A drawer that slides under a machine's deck takes its leads through a drag chain. The chain's lower run needs a bed below the deck's side.

Measure inward from the deck's side edge, down from its top face, and fore and aft from the midpoint of two M4 threads in that edge. The threads are 140 mm apart and 4 mm down.

- The housing's wall is 8.5 mm outside the edge.
- The chain, 22 mm wide and 44 g, lies 106 mm down, centred 14 mm inward.
- Its fixed end is 62.5 mm forward, held by two M3 screws 8 mm apart across it. The lower run reaches up to 87 mm aft.
- A cable clip with one M4 screw sits 85.5 mm forward and 24 mm inward.
- A moving beam passes below, its top 121.5 mm down.
- Quantity: 200 a year.

The part hangs from the threads in the deck's edge, and only 8.5 mm is free outside it. Sheet suits that gap: a 2 mm wall with a 2.2 mm button head on it takes 4.2 mm.

The part is an angle of 5052, laser-cut, bent once and tumbled. Its wall hangs 111 mm from 3 mm above the deck's top, which leaves 7 mm of metal over the screws' centres. The floor then lies at the chain's height, and its underside clears the beam by 13.5 mm.

The length of 190 mm bears the lower run to its furthest point, 87 mm aft, and the clip at the other end. The floor reaches 32 mm inward. That covers the chain, which ends at 25 mm, and the head of the clip's screw beside it.

Chain and clip are screwed into threads in the floor. In 2 mm of sheet an M3 thread has four turns, ample for a chain of 0.43 N.

CAD program (build123d, mm):

```python
"""Chain trough. Hangs from the deck's edge and bears the drag chain of the drawer, here called source.

The origin is midway between the two threads, on the floor's underside and the wall's outer face:
2 mm outside the deck's edge and 108 mm below its top. x runs forward, y inward and z up.
"""

from math import sqrt
from build123d import *

WIDTH = 471
WALL = 2
SHELL_Z = 7.5
ARCH_R, ARCH_Y, ARCH_Z = 710, 390, -365  # the lid's top face and its axis
LID_T = 4
RIB_X = 170
RIB_T = 6
BASE_T = 10
BED_T = 8
DECK_Z = 181
BAY_END = 492
BASE_Z = SHELL_Z + WALL
BASE_TOP, DECK_TOP, DECK_W = BASE_Z + BASE_T, DECK_Z + BED_T, WIDTH - 21
CLIP_BORES, LID_CLIP_Y = {"Cable clip": 8, "Head cable clip": 10, "Lid cable clip": 3}, (220, 440)
PITCH = 9
COLUMNS = [PITCH * (k - 5.5) for k in range(12)]
STATION_Y = 170
TRAY_T = 10
SOURCE_Z = 131
TARGET_Z = 70
SCREW_H = 28
SADDLE_TOP = 40
SADDLE_W = 50
SADDLE_PITCH = (34, 38)
TRAVEL = {"target y": (-226, 67), "target x": (-103, 103), "source": (-243, 2), "head x": (-100, 1), "lift": (-1, 37)}
GANTRY_X, BEAM_Y, HEAD_Y, SOURCE_ARM = 170, 334, 298, (-110, 160)
LIFT_X = 23
LIFT_SEAT = 17
LIFT_FIXING = 42.5
CHAIN, HEAD_CHAIN = (11, 22, 7, 16, 18, 17), (15, 27, 10, 20, 38, 20)
CHAINS = {"target y": CHAIN, "target x": CHAIN, "source": CHAIN, "head x": HEAD_CHAIN}
CHAIN_OFFSET = 42.5
CHAIN_END = 20
CHAIN_HOLES = 8
CHAIN_GAP = 1
SOURCE_LUG = (-211, 173)
TROUGH = (190, 34)
TROUGH_T = 2
TROUGH_PITCH = 140
RIGHT, LEFT, BACK, FRONT, UP, DOWN = (1, 0, 0), (-1, 0, 0), (0, 1, 0), (0, -1, 0), (0, 0, 1), (0, 0, -1)
SIDES = (-1, 1)


def facing(at, z, x=None):
    return Plane(at, x_dir=x or (BACK if z[0] else RIGHT), z_dir=z).location


def grid(across, along, z=0):
    return [Pos(x, y, z) for x in sorted({-across / 2, across / 2}) for y in sorted({-along / 2, along / 2})]


def on_lid(x, y, depth=0):
    rise = sqrt(ARCH_R**2 - (y - ARCH_Y)**2)
    return facing((x, y, ARCH_Z + rise), (0, y - ARCH_Y, rise)) * Pos(0, 0, -depth)


def chain_height(size):
    """From the bed to the underside of what carries the moving end."""
    return size[0] + 2 * size[4] + CHAIN_GAP


def chain_ends(axis):
    """x of the fixed end, near the middle of the travel, and of the bend's centre, from the moving end."""
    return min(sum(TRAVEL[axis]) / 2, -CHAIN_END - 5), (TRAVEL[axis][1] + CHAIN_END) / 2 + CHAINS[axis][5]


def chain_screws(axis):
    return [CHAIN_AT[axis] * Pos(chain_ends(axis)[0], 0) * p for p in grid(0, CHAIN_HOLES)]


def clip_eye(piece="Cable clip"):
    return Vector(CLIP_BORES[piece] / 2 + 6, 0, CLIP_BORES[piece] / 2 + 1.3)


def chain_clip(axis, side):
    """Holds the leads just before the fixed end."""
    return CHAIN_AT[axis] * Pos(chain_ends(axis)[0] - CHAIN_END - 3, side * clip_eye().X) * Rot(0, 0, -90 * side)


BEAM = Pos(0, BEAM_Y, BASE_TOP + SADDLE_TOP)
AXES = {
    "target y": facing((-GANTRY_X, BEAM_Y, BASE_TOP), UP, BACK),
    "target x": BEAM * Pos(-LIFT_X, 0, BED_T),
    "source": facing((SOURCE_ARM[0], STATION_Y + SOURCE_ARM[1], DECK_Z), DOWN, BACK),
    "head x": facing((COLUMNS[0] + LIFT_X, HEAD_Y, DECK_TOP), UP, LEFT),
    "target z": facing((-LIFT_X, BEAM_Y - SADDLE_W / 2 - BED_T, TARGET_Z - LIFT_SEAT), FRONT, UP),
    "head z": facing((COLUMNS[0] + LIFT_X, HEAD_Y - SADDLE_W / 2 - BED_T, DECK_TOP + SCREW_H + LIFT_FIXING), FRONT, DOWN),
}
IDLE_RAIL = Pos(2 * GANTRY_X, 0) * AXES["target y"]
SOURCE = Pos(0, STATION_Y, SOURCE_Z)
CHAIN_SIDES = {"target y": (IDLE_RAIL, -1), "target x": (AXES["target x"], 1), "head x": (AXES["head x"], -1)}
CHAIN_AT = {axis: rail * Pos(0, side * (CHAIN_OFFSET + (CHAINS[axis][1] - CHAIN[1]) / 2)) for axis, (rail, side) in CHAIN_SIDES.items()}
CHAIN_AT["source"] = SOURCE * facing((*SOURCE_LUG, -chain_height(CHAIN)), UP, BACK)
TROUGH_AT = facing((-DECK_W / 2 - TROUGH_T, 285, CHAIN_AT["source"].position.Z - TROUGH_T), UP, FRONT)
TROUGH_SCREWS = [facing((-DECK_W / 2, TROUGH_AT.position.Y + s * TROUGH_PITCH / 2, DECK_Z + BED_T / 2), LEFT) for s in SIDES]
BULKHEAD_CLIPS = [facing((x, BAY_END, z), FRONT) for x, z in ((-135, 110), (180, 120), (180, 50))]
ARM_CLIPS = [Pos(-10, 160, TRAY_T), Pos(SOURCE_LUG[0] + 31, SOURCE_LUG[1], TRAY_T) * Rot(0, 0, 180)]
SADDLE_CLIPS = {side: facing((0, side * SADDLE_PITCH[1] / 2, SADDLE_TOP), UP, (0, -side, 0)) for side in SIDES}
LID_CLIPS = [on_lid(RIB_T / 2 - RIB_X, y, LID_T + 10) * facing((0, 0, 0), RIGHT, DOWN) for y in LID_CLIP_Y]
CLIPS = {**{f"{axis} chain": chain_clip(axis, side) for axis, side in zip(CHAINS, (-1, 1, -1, 1))},
         **{f"{axis} saddle": AXES[axis] * SADDLE_CLIPS[CHAIN_SIDES[axis][1]] for axis in ("target x", "head x")},
         **dict(zip(("bulkhead left", "bulkhead high", "bulkhead low"), BULKHEAD_CLIPS)), **dict(zip(("lid front", "lid rear"), LID_CLIPS)),
         "beam": BEAM * Pos(187, 0, BED_T) * Rot(0, 0, 180), "arm": SOURCE * ARM_CLIPS[0], "lug": SOURCE * ARM_CLIPS[1]}


def angle(width, foot, height, thickness, radius):
    """A sheet with one bend: the foot runs along y, the wall up z."""
    with BuildPart() as part:
        with BuildSketch(Plane.YZ):
            for gap, mode in ((0, Mode.ADD), (thickness, Mode.SUBTRACT)):
                with Locations((gap, gap)):
                    RectangleRounded(2 * foot, 2 * height, radius + thickness - gap, align=Align.MIN, mode=mode)
            Rectangle(foot, height, align=Align.MIN, mode=Mode.INTERSECT)
        extrude(amount=width / 2, both=True)
    return part.part


with BuildPart() as trough:
    add(angle(*TROUGH, DECK_TOP + 3 - TROUGH_AT.position.Z, TROUGH_T, TROUGH_T))
    for places, d in ((TROUGH_SCREWS, 5), (chain_screws("source"), 3), ([CLIPS["source chain"]], 4)):
        with Locations([TROUGH_AT.inverse() * p for p in places]):
            Hole(d / 2, 2 * TROUGH_T)

result = trough.part
```
